Cooling air leaves a laser imager through slots in its floor. Light from the bench must not shine up through them to the dark chamber's base plate, 220 mm above the floor.
- Datum: the middle of the slots, on the floor's top face.
- The slots fill an area 350 mm wide and 65 mm deep.
- 64 m³/h must get out.
- The floor has four 3.4 mm holes at ±190 mm across and ±55 mm front to back, open from below.
- The bay's rear wall is 414 mm behind the datum; the other walls are nearer.
- Cables cross the floor 95 mm in front of the datum and 125 mm behind it.
- Nothing rests on the part. The air is dry, at up to 37 °C.
- Yearly need: 250.

A flat lid held above the slots is enough, because light that gets out sideways stays low. The hood is a 440 x 150 mm plate of 1.5 mm steel, laser-cut and powder coated black, with no bends.

Four 4.2 mm holes take pressed-in M3 standoffs, 16 mm long, which leave 14.5 mm of height under the plate. The open edge is 16,900 mm², so 64 m³/h leaves at about 1 m/s.

The plate reaches 42.5 mm past the slots at front and back and 45 mm at the ends. The steepest ray that escapes rises 14.5 mm in 42.5 mm. It meets the rear wall, 381 mm from the last slot, at 381 × 14.5/42.5 = 130 mm, well below the base plate.

Over the 380 mm between standoffs the plate sags about 0.5 mm under its own 0.78 kg, which the gap can spare. The plate ends 20 mm short of the nearest cable's line.

CAD program (FreeCAD, mm):

```python
"""Vent hood, drawn where it stands in the imager: the brief's datum lies at (10, 260, 16.5), y points to the back and z up."""

import FreeCAD as App
import Part
from FreeCAD import Vector


def grid(xs, ys, z=0):
    return [Vector(x, y, z) for x in xs for y in ys]


def about(middle, half):
    return middle - half, middle + half


BOTTOM = 15
TRAY_T = 1.5
FLOOR = BOTTOM + TRAY_T
VENT_AT = (10, 260)
VENT_HOOD, VENT_HOOD_H, STANDOFF_D = (440, 150), 16, 4.2
UNDERSIDE = FLOOR + VENT_HOOD_H - TRAY_T
VENT_HOOD_SCREWS = grid(*map(about, VENT_AT, (190, 55)), UNDERSIDE)
PLATE_R = 8

corner = Vector(VENT_AT[0] - VENT_HOOD[0] / 2, VENT_AT[1] - VENT_HOOD[1] / 2, UNDERSIDE)
hood = Part.makeBox(*VENT_HOOD, TRAY_T, corner)
hood = hood.makeFillet(PLATE_R, [e for e in hood.Edges if e.BoundBox.ZLength > TRAY_T / 2])
hood = hood.cut([Part.makeCylinder(STANDOFF_D / 2, TRAY_T, p) for p in VENT_HOOD_SCREWS])

result = hood
Part.show(result)
```
